This is the sole of a 520 g table lamp: the only thing, lead aside, that touches the owner's furniture. It must not scratch or slide easily.

Take the underside of the lamp's steel base plate as datum. The plate is 97 mm across and flat from 21.8 mm radius outwards. Inside that radius it rises into a dimple that holds a nut, which must stay reachable with a spanner. A thin steel cover surrounds the plate, with a 98.4 mm bore, and its edge hangs 1 mm below the datum. That edge has to stay off the table.

The lamp's resistance to tipping depends on how far out the sole reaches; we count on at least 47 mm radius. We need 50,000 a year, fitted by hand in seconds.

Soft, grippy and quick to fit points to self-adhesive foam, cut on a steel-rule die. That asks for nothing more than a flat shape with plain edges.

The cover's edge hangs 1 mm below the plate, so the foam must be thicker than that. I take 2 mm, which leaves the edge 1 mm off the table.

The outside is 96 mm. That puts the tipping edge at 48 mm radius, and the 0.5 mm left to the plate's rim allows for a pad stuck on slightly off centre. The hole is 44 mm, because the plate is flat only from 21.8 mm radius: at 22 mm the foam is backed everywhere and the adhesive never has to follow the dimple. The same hole leaves the nut free for a spanner, so the base can be retightened with the pad in place.

The part in CadQuery (millimetres):

```python
"""Foot pad. z = 0 is the table; the plate's underside, the brief's datum, is at z = 2."""

import cadquery as cq

FOOT_D, FOOT_HOLE, FOOT_T = 96, 44, 2  # a ring, which leaves the nut free

result = (
    cq.Workplane("XY")
    .circle(FOOT_D / 2)
    .circle(FOOT_HOLE / 2)
    .extrude(FOOT_T)
)
```
